A butane cartridge cools as its gas boils off, and in cold weather the pressure fades. This part brings it heat from the burner above.

- Heat to carry: 13 W, with a drop of no more than 80 K between burner and cartridge.
- Datum: x from the heater's middle, y forward, z up from the table, in mm.
- Cartridge: 68 across, axis along x at y 28, z 62, weight 3.2 N. It comes in from the rear, slides home lengthwise and must be touched over a good area.
- Burner: a flat ear, 45 wide, leaning back 15°. Its rear face has two 3.2 holes at x ±13, y 75.4, z 104.3.
- A heat shield's lip hangs at y 68.3 down to z 93; stay clear of it.
- Floor: flat at z 13.6 behind y 39.
- 60,000 a year, each in a heater that is used outdoors.

Conductivity settles the material. Aluminium 1050 carries about 230 W/mK, and the route from the ear's holes to the cartridge is some 50 mm. A strip 45 wide and 1 thick then drops 13 x 0.05 / (230 x 45·10⁻⁶) = 63 K. Steel of the same section would need nearly 300 K.

The strip is stamped and bent in a progressive die. It starts flat on the ear with two 3.2 rivet holes, runs down ahead of the shield's lip and turns back beneath it. Then it follows the cartridge through a quarter circle of 34 inside radius. That gives 53 x 45 mm of contact.

Past the lowest point it runs on flat to y 10 and turns down to the floor. This leg props the cradle, so the cartridge's weight doesn't hang on the rivets. The other bends have 2 mm inside radius, twice the thickness.

The model, in CadQuery:

```python
"""Heat conductor. Riveted to the plenum's ear, it brings the 13 W that boiling takes from the cartridge."""

from math import cos, radians, sin, tan
import cadquery as cq

T = 0.5  # housing sheet
PAN_T = 0.6
FLOOR, TOP = 13, 257  # underside of the tray, top of the cover
TRAY_T = 0.6
TRAY_TOP = FLOOR + TRAY_T
CONDUCTOR_T = 1
CONDUCTOR_W = 45
CONDUCTOR_TOP = -50
CONDUCTOR_KNEE = -70
CONDUCTOR_RIVETS, RIVET_HOLE = [(s * 13, -57) for s in (-1, 1)], 3.2
LEAN = 15
FRONT_TOP_Y = 57
WINDOW_Z = 165
REFLECTOR_DEEP = 20
PLENUM_Z = -T - PAN_T - REFLECTOR_DEEP  # the plenum's rim
KNOB_Y = 14
KNOB_Z = 49
REG_Z = 13
INLET_Y = 14
CAN_D = 68
CAN_Y = KNOB_Y + INLET_Y
CAN_Z = KNOB_Z + REG_Z


def front_y(z):
    return FRONT_TOP_Y + (TOP - z) * tan(radians(LEAN))


FRONT = cq.Plane((0, front_y(WINDOW_Z), WINDOW_Z), (-1, 0, 0), (0, cos(radians(LEAN)), sin(radians(LEAN))))


def strip(points, t, radius):
    """Section of bent sheet about its middle line; radius is inside, a list with one for each bend."""
    points = [cq.Vector(*p) for p in points]
    legs = [(b - a).normalized() for a, b in zip(points, points[1:])]

    # Start, middle and end of each bend, with the direction of the sheet there
    bends = []
    for corner, u, v, r in zip(points[1:-1], legs, legs[1:], radius):
        r += t / 2
        half = u.getAngle(v) / 2
        inward = (v - u).normalized()
        bends.append([
            (corner - u * (r * tan(half)), u),
            (corner + inward * (r / cos(half) - r), (u + v).normalized()),
            (corner + v * (r * tan(half)), v),
        ])

    def beside(place, d):
        at, along = place
        p = at + cq.Vector(0, 0, 1).cross(along) * d
        return p.x, p.y

    first, last = (points[0], legs[0]), (points[-1], legs[-1])
    section = cq.Workplane("YZ").moveTo(*beside(first, t / 2))
    for bend in bends:
        start, middle, end = (beside(place, t / 2) for place in bend)
        section = section.lineTo(*start).threePointArc(middle, end)
    section = section.lineTo(*beside(last, t / 2)).lineTo(*beside(last, -t / 2))
    for bend in reversed(bends):
        start, middle, end = (beside(place, -t / 2) for place in bend)
        section = section.lineTo(*end).threePointArc(middle, start)
    return section.lineTo(*beside(first, -t / 2)).close()


behind, front, low = PLENUM_Z - PAN_T - CONDUCTOR_T / 2, CAN_Y + (CAN_D + CONDUCTOR_T) / 2, CAN_Z - (CAN_D + CONDUCTOR_T) / 2
top, knee = (FRONT.toWorldCoords((0, v, behind)) for v in (CONDUCTOR_TOP, CONDUCTOR_KNEE))
path = [(top.y, top.z), (knee.y, knee.z), (front, knee.z - 15), (front, low), (CAN_Y - 18, low), (CAN_Y - 18, TRAY_TOP)]

rivet_holes = (
    cq.Workplane(FRONT)
    .workplane(offset=behind)
    .pushPoints(CONDUCTOR_RIVETS)
    .circle(RIVET_HOLE / 2)
    .extrude(2.5, both=True)
)
conductor = (
    strip(path, CONDUCTOR_T, [2, 2, CAN_D / 2, 2])
    .extrude(CONDUCTOR_W / 2, both=True)
    .cut(rivet_holes)
)

result = conductor
```
